A curved solar panel on a spinning satellite has a 0.61 mm aluminium face of 683.39 mm inside radius, with 6 mm honeycomb behind it. Design the sheet that closes the honeycomb's inner side behind the lower row of cells. The honeycomb will be cut to its outline.

Requirements, with heights from the foot of the cells and angles from the panel's middle:
- Together, face, core and this sheet must be at least as stiff in bending as plain aluminium 4 mm thick.
- Ribs stand at ±30° and reach up to 14 mm to each side of those lines.
- Sensors on the deck reach up to height 25; a hoop begins at 416.
- A terminal block, 36 mm wide and 24 mm high, sits directly on the face at 0°, height 284.
- Six a year are needed, three for each satellite.

Foil is enough, because the 6 mm core holds it away from the face. With 0.3 mm of aluminium, the pair's bending stiffness term is 0.61 × 0.3 / 0.91 × 6.46² = 8.4 mm³. Plain sheet would have to be 4.6 mm thick to match it.

The lining spans 56° and heights 28 to 406. That keeps it about 10 mm from the ribs and the hoop, and 3 mm above the deck's sensors. A single 48 mm round hole surrounds the terminal block, whose diagonal is 43 mm, so the block can be bonded straight to the face.

I use 5052-H32, the alloy of many formed sheets, laser cut from foil and rolled to 677.1 mm inside radius. Rolled first, it lies on the core without springing away while the adhesive cures.

CAD program (OpenSCAD, mm):

```openscad
// Lower lining. Z runs up from its lower edge, 28 above the foot of the cells; +X is the panel's middle.
// The height constants count from a floor 556 below the foot of the cells.

$fn = 96;
eps = 1;

FOIL = 0.3;
T_PANEL = 0.61;
PANEL_CORE = 6;
DRUM_R = 685;
CELL_T = 1;
SKIN_R = DRUM_R - CELL_T;
HOOP_R = SKIN_R - T_PANEL;
// the honeycomb lies between the hoops and braces
CORE_ARC = 56;
LOWER_CORE = [584, 962];
LINING_R = HOOP_R - PANEL_CORE - FOIL;
Z_TERMINALS = [840, 1060];
TERMINAL_ROOM = 48;

// On a cylinder: Z points outward.
module radial(at, r, z) {
    rotate([0, 0, at]) translate([r, 0, z]) rotate([0, 90, 0]) children();
}

module arc_of(r0, r1, z0, z1, arc, middle = 0) {
    rotate([0, 0, middle - arc / 2])
        rotate_extrude(angle = arc, $fn = 720)
            translate([r0, z0]) square([r1 - r0, z1 - z0]);
}

r = LINING_R;
t = FOIL;
z0 = LOWER_CORE[0];
z1 = LOWER_CORE[1];

difference() {
    arc_of(r, r + t, 0, z1 - z0, CORE_ARC);
    for (z = Z_TERMINALS)
        if (z0 < z && z < z1)
            radial(0, r, z - z0)
                translate([0, 0, -10]) cylinder(d = TERMINAL_ROOM, h = 10 + t + eps);
}
```
